- Lines the cable openings in the lid and floors of a steel battery cabinet. Inverter cables up to 17 mm thick, with M10 lugs up to 28 mm wide and 20 mm thick, must pass without touching the cut edge.
- Openings that stay unused must be closed to a 12.5 mm probe (IP20). The installer opens the others with hand tools.
- Each opening is a round-ended slot, 110 x 32 mm, in 1.5 mm painted sheet.
- Under the floors, a channel's flange ends 21 mm in front of the slot's centre line. Above them, a rear flange stands 26.5 mm behind that line, and the edge of a 1 mm insulating board lies on the floor 21 mm in front of it.
- The cables are clipped elsewhere, so only their sideways push bears here.
- Fitted by hand from above, without tools or glue.
- Dry indoor room, 0 to 40 °C.
- 60,000 a year.

A soft part can snap into the bare slot and needs no fastener, so this is moulded EPDM. The mould parts under the outer rim, and the rubber is stripped out of its groove.

The groove is 1.5 mm high, as thick as the sheet. Above it the rim is 120 x 42 mm and overlaps the slot by 5 mm all round. On the floors its front edge just meets the insulating board, with no gap; the soft rim gives way if the board lies a few tenths of a millimetre too far back. The inner lip overlaps by only 3 mm, because it has to be squeezed through the slot. It also stays 2 mm clear of the channel's flange.

The bore is 105 x 27 mm, so a lug 28 mm wide and 20 mm thick passes when its width lies along the slot. That leaves 2.5 mm of rubber between cable and steel edge. The rim's top edges are rounded to 2 mm, so a cable that leans on them meets no corner.

A skin 1 mm thick closes the bore. It keeps an unused opening shut and is thin enough to cut with a knife.

The part in build123d (millimetres):

```python
"""Oblong grommet. The sheet's upper face is z = 0. Its skin is pierced for the inverter cables."""

from build123d import *

SHEET = 1.5
ENTRY_L = 120
ENTRY_W = 42
ENTRY_H = 4
ENTRY_LIP, ENTRY_UNDER, ENTRY_SKIN = 5, 2, 1  # outer lip, the inner lip's setback, membrane

with BuildPart() as grommet:
    with BuildSketch():
        SlotOverall(ENTRY_L, ENTRY_W)
    extrude(amount=ENTRY_H)
    with BuildSketch():
        SlotOverall(ENTRY_L - 2 * ENTRY_LIP, ENTRY_W - 2 * ENTRY_LIP)
    extrude(amount=-SHEET)
    with BuildSketch(Plane.XY.offset(-SHEET)):
        SlotOverall(ENTRY_L - 2 * ENTRY_UNDER, ENTRY_W - 2 * ENTRY_UNDER)
    extrude(amount=SHEET - ENTRY_H)
    with BuildSketch() as bore:
        SlotOverall(ENTRY_L - 3 * ENTRY_LIP, ENTRY_W - 3 * ENTRY_LIP)
    extrude(amount=ENTRY_H, both=True, mode=Mode.SUBTRACT)
    fillet(grommet.edges().group_by(Axis.Z)[-1], ENTRY_H / 2)
    extrude(bore.sketch, -ENTRY_SKIN)

result = grommet.part
```
